Please design the closure for the lower ends of a folding chair's cross-frame legs. Each leg is a 25 mm aluminium tube with a 2 mm wall, cut square. A 6 mm rivet crosses the bore with its axis 15 mm from the end, and it is already set when this part goes in.

The part has to cover the cut edge, which is near the user's calves and the grass, and keep dirt out. It is pushed in by hand or with a light mallet, without glue, and must stay in through folding, knocks, sun and rain. Nothing else loads it. Each chair has four, which makes 200,000 a year.

Grip without glue calls for a soft material with some squeeze, so this is a TPE moulding. The shank is 21.6 mm in a 21 mm bore. Two ribs stand 0.3 mm proud of it, with a gentle slope toward the inner end and a steep one toward the mouth, so it goes in more easily than it comes out.

The rivet limits the length. Its near side is 12 mm from the tube's end, and the shank is 11 mm, which leaves 1 mm. The tip is tapered to find the bore.

Outside, a 25 mm rim covers the whole cut edge, flush with the tube, and a 6 mm dome leaves only a blunt edge there, of about 134° and in soft material. The plug is hollow with a wall of about 1.8 mm, thicker only at the rim, so that it cools fairly evenly and the shank can give. The ribs are small enough to strip from the mould in this soft material.

The part in OpenSCAD (millimetres):

```openscad
// Plug. The tube's end is at z = 0 and the dome is on top; on the chair the dome points down the leg.

$fn = 96;

TUBE = 25;
CROSS_WALL = 2;
// shank and grip
PLUG_DOME = 6;
PLUG_SHANK = 11;
PLUG_WALL = 1.8;
PLUG_GRIP = 0.6;
// ribs that grip the tube: their height, and where they start from its end
RING = 0.3;
RINGS = [3, 7];

wall = CROSS_WALL;

shank = TUBE / 2 - wall + PLUG_GRIP / 2;
edge = TUBE / 2;
bore = shank - PLUG_WALL;

// Ribs that stand out from the shank and follow each other down it, steep on the side that holds.
function rings(radius) = [
    for (z = RINGS, p = [[0, 0], [RING, 0.5], [0, 2]])
        [radius + p[0], -(z + p[1])]
];

// Arc that leaves the axis level at top and ends at [radius, z].
function dome(top, radius, z, steps = $fn / 4) =
    let (
        height = top - z,
        sphere = (pow(radius, 2) + pow(height, 2)) / (2 * height),
        angle = asin(radius / sphere)
    )
    [
        for (i = [0 : steps])
            let (a = angle * i / steps)
            [sphere * sin(a), top - sphere * (1 - cos(a))]
    ];

function reverse(points) = [for (i = [len(points) - 1 : -1 : 0]) points[i]];

module plug() {
    rotate_extrude()
        polygon(concat(
            dome(PLUG_DOME, edge, 1),
            [[edge, 0], [shank, 0]],
            rings(shank),
            [[shank - 0.7, -PLUG_SHANK], [bore, -PLUG_SHANK]],
            reverse(dome(PLUG_DOME - PLUG_WALL, bore - 0.2, 1.3))
        ));
}

plug();
```
